A slurry hopper stands on a deck with one foot on each side. This part stiffens the joint between foot and hopper wall.

All sizes from the machine's centre line and the foot's top face:
- The foot is a 12 mm plate, 140 mm along the machine, reaching from 300 to 420 mm out. Its two M12 bolts are 365 mm out and 90 mm apart; a socket must fit over both.
- The wall's outside is upright at 300 mm, up to a bend 63 mm above the foot. From there it leans out to 400 mm at a height of 168 mm. The bend is rounded.
- Worst load on one foot: 16.4 kN upward through the bolts, from a full hopper tipping back.

Everything is weldable steel. Needed: 60 a year.

Without help, the foot's plate would bend at the wall: 16.4 kN at 65 mm, on 140 x 12 mm, gives 317 MPa, too much for mild steel. An upright web between the two bolts cures that.

It is a flat 12 mm S235 piece, laser cut. The lower edge is 115 mm long and covers nearly the whole foot. The inner edge follows the upright wall for 48 mm, cuts across the rounded bend so that it does not ride on it, and then lies along the leaning wall up to 390 mm out. The load can run up into the leaning wall almost directly. Even if all of it had to pass below the bend into the upright wall, where the gusset is only 48 mm high, 16.4 kN at 65 mm would give 96 MPa in gusset and foot together.

At 12 mm thick it leaves about 28 mm to each bolt head's corners, enough for a socket.

The model, in CadQuery:

```python
"""Hopper gusset, drawn flat: X is the distance out from the machine's centre line, Y the height above the ground. The foot's top face is at Y = 512."""

import cadquery as cq

deck_z = 500
hopper_line = [(0, 182), (170, 182), (300, 322), (300, 575), (400, 680), (400, 915)]

result = (
    cq.Workplane("XY")
    .polyline(
        [
            (hopper_line[2][0], deck_z + 12),
            (415, deck_z + 12),
            (390, 669.5),
            (312, 587.6),
            (hopper_line[2][0], 560),
        ]
    )
    .close()
    .extrude(12)
)
```
